Design the body of a rocking front axle for a robot car. It carries two wheel motors and swings about a lengthwise pivot. Datum: the pivot axis, above the axle's middle; x lengthwise, y across.

- Two flanged ball bearings, 16 mm outside, 5 mm wide, flange 18 x 1.1 mm. The flanges' inner faces stand at x = ±21, next to fixed hangers.
- Motors: mounting faces at y = ±77, shafts 7 mm below the pivot. Boss 12 mm across; gearbox 37 mm, centred at pivot height; four M3 screws on a 31 mm circle about that centre, 30° above and below the horizontal.
- Each wheel pushes up with 66 N at y = ±106.5, or up to 11 mm to either side of that.
- Swing 7° each way, then stop against a deck 32 mm above the pivot.
- A fixed plate stands at x = 26.5.
- The floor is 47 mm below the pivot; keep 18 mm clear.
- 2,000 a year.

Folding one sheet into a tray gives two end plates for the motors and two walls for the bearings, with no joints. It is 5052-H32, laser cut and bent.

The end plates decide the thickness, as each holds its wheel on one bend. The weight's moment is up to 66 x 39 = 2,570 N mm. At the shaft, the holes leave 17 mm of plate. If that took the whole moment, it would see about 100 MPa at 3 mm thick, but 227 MPa at 2 mm, past the alloy's yield of about 190 MPa. I take 3 mm.

The end plates rise 22.4 mm above the pivot, so their top edges touch the deck at exactly 7°. Their corners are well rounded.

The walls are 20 mm high, with a lug in the middle that reaches up round each bearing. Their outer faces lie 25.1 mm from the axle, 1.4 mm short of the fixed plate. The seats are cut undersize and reamed in line to 15.99 mm after bending, since a brake cannot hold a press fit. The floor clears the ground by 20.5 mm.

The model, in CadQuery:

```python
"""Swing cradle. The origin is on the tray's underside, 26.5 mm straight below the pivot axis."""

import math
import cadquery as cq

WHEEL_R = 40
DECK_TOP = 81
SWING = 7  # degrees each way
PIVOT_Z = 47  # above the ground, as are DECK_TOP and CRADLE_Z
T = 2
CORNER_R = 3
M3_HOLE = 3.4
HALF_WIDTH = 79
HANGER_SPAN = 38
CRADLE_T, CRADLE_BEND_R = 3, 4  # its end plates carry the front wheels on one bend each
CRADLE_BEND_OUT = CRADLE_BEND_R + CRADLE_T
CRADLE_Z, CRADLE_WALL, CRADLE_WALL_LENGTH = 20.5, 20, 144
LUG_ROOT, LUG_R = 64, 12
BEARING_FLANGE = 1.1
BEARING_SEAT = 15.99  # reamed for a press fit
PIVOT_COLLAR = 1
HANGER_FACE = (HANGER_SPAN + T) / 2  # from the axle to each hanger's outer face
BEARING_AT = HANGER_FACE + PIVOT_COLLAR  # and to each bearing's flanged face
CRADLE_HALF = BEARING_AT + BEARING_FLANGE + CRADLE_T
MOTOR_FACE_Y = HALF_WIDTH - T
GEARBOX_OFFSET = 7
MOTOR_RING = 31
MOTOR_SCREW_ANGLES = (30, 150, 210, 330)
MOTOR_BOSS_HOLE = 12.4
UPRIGHT = (True, True, False)


def polar(radius, angle):
    return radius * math.cos(math.radians(angle)), radius * math.sin(math.radians(angle))


def tongue(root, base, height, radius):
    """An outline that tapers from its root, at y = base, to a round end about (0, height)."""
    half = root / 2
    lean = math.degrees(math.atan2(base - height, half) + math.acos(radius / math.hypot(half, height - base)))
    x, y = polar(radius, lean)
    return (
        cq.Workplane("YZ")
        .moveTo(-x, height + y)
        .lineTo(-half, base)
        .lineTo(half, base)
        .lineTo(x, height + y)
        .threePointArc((0, height + radius), (-x, height + y))
        .close()
    )


MOTOR_SCREWS = [(x, y + GEARBOX_OFFSET) for x, y in (polar(MOTOR_RING / 2, a) for a in MOTOR_SCREW_ANGLES)]


def motor_holes(axle):
    """Holes for a gearbox's boss and screws, with the shaft at (0, axle)."""
    return (
        cq.Workplane("XZ", origin=(0, 0, axle))
        .circle(MOTOR_BOSS_HOLE / 2)
        .pushPoints(MOTOR_SCREWS)
        .circle(M3_HOLE / 2)
    )


def swing_cradle(seat=BEARING_SEAT):
    """A tray for the two front motors; the top edges of its end plates stop it against the deck."""
    half_x, half_y = CRADLE_HALF - CRADLE_BEND_OUT, MOTOR_FACE_Y + CRADLE_T
    cos, sin = polar(1, SWING)
    top = PIVOT_Z + (DECK_TOP - T - PIVOT_Z - half_y * sin) / cos
    pivot = PIVOT_Z - CRADLE_Z

    # side walls with the bearing lugs
    walls_inside = (
        cq.Workplane("XY", origin=(0, 0, CRADLE_T))
        .box(2 * (CRADLE_HALF - CRADLE_T), CRADLE_WALL_LENGTH, PIVOT_Z, centered=UPRIGHT)
        .edges("|Y and <Z")
        .fillet(CRADLE_BEND_R)
    )
    walls = (
        cq.Workplane("XY")
        .box(2 * CRADLE_HALF, CRADLE_WALL_LENGTH, CRADLE_WALL, centered=UPRIGHT)
        .edges("|Y and <Z")
        .fillet(CRADLE_BEND_OUT)
        .edges("|X and >Z")
        .fillet(CORNER_R)
        .union(tongue(LUG_ROOT, CRADLE_WALL, pivot, LUG_R).extrude(CRADLE_HALF, both=True))
        .cut(cq.Workplane("YZ", origin=(0, 0, pivot)).circle(seat / 2).extrude(2 * CRADLE_HALF, both=True))
        .cut(walls_inside)
    )

    # end plates with the motor holes
    ends_inside = (
        cq.Workplane("XY", origin=(0, 0, CRADLE_T))
        .box(2 * half_x, 2 * MOTOR_FACE_Y, top, centered=UPRIGHT)
        .edges("|X and <Z")
        .fillet(CRADLE_BEND_R)
    )
    ends = (
        cq.Workplane("XY")
        .box(2 * half_x, 2 * half_y, top - CRADLE_Z, centered=UPRIGHT)
        .edges("|X and <Z")
        .fillet(CRADLE_BEND_OUT)
        .edges("|Y and >Z")
        .fillet(3 * CORNER_R)
        .cut(motor_holes(WHEEL_R - CRADLE_Z).extrude(2 * half_y, both=True))
        .cut(ends_inside)
    )
    return walls.union(ends)


result = swing_cradle()
```
